A gripper presses on bags with bars of 40 mm slotted profile that hang under a cross plate 60 mm wide. This piece packs the 12 mm between the plate's underside and the bar's upper face. Two M8 screws, 16 mm either side of the bar's middle and in line with its 8 mm slot, pass through from the plate into nuts in the slot. Each bar pushes down with 233 N. Nothing nearby limits the piece along the bar. The place is dusty and dry, and 200 a year are needed.

This is packing under steady clamping, so stock bar does it: 6061 flat of 40 × 12 mm, which gives width and thickness without any milling. It is sawn to 280 mm, drilled in a jig and anodised.

Being as wide as the bar, it rests on both lands beside the slot. Over the 60 mm under the cross plate, 233 N comes to about 0.1 MPa, so strength plays no part. The two holes are 9 mm, which lets the M8 screws find nuts that can shift a little in their slot. They lie the same distance either side of the middle, so the piece can't be fitted the wrong way round.

The part in CadQuery (millimetres):

```python
"""Press flat."""

import cadquery as cq

CLEAR = {3: 3.4, 4: 4.5, 6: 6.6, 8: 9, 10: 11}  # ISO 273 medium
PROFILE = 40
FLAT_L = 280
STRIP_T = 12
BAR_SCREW_Y = 16
BOTH = (1, -1)


result = (
    cq.Workplane("XY")
    .box(PROFILE, FLAT_L, STRIP_T, centered=(True, True, False))
    .pushPoints([(0, s * BAR_SCREW_Y) for s in BOTH])
    .circle(CLEAR[8] / 2)
    .cutBlind(STRIP_T)
)
```
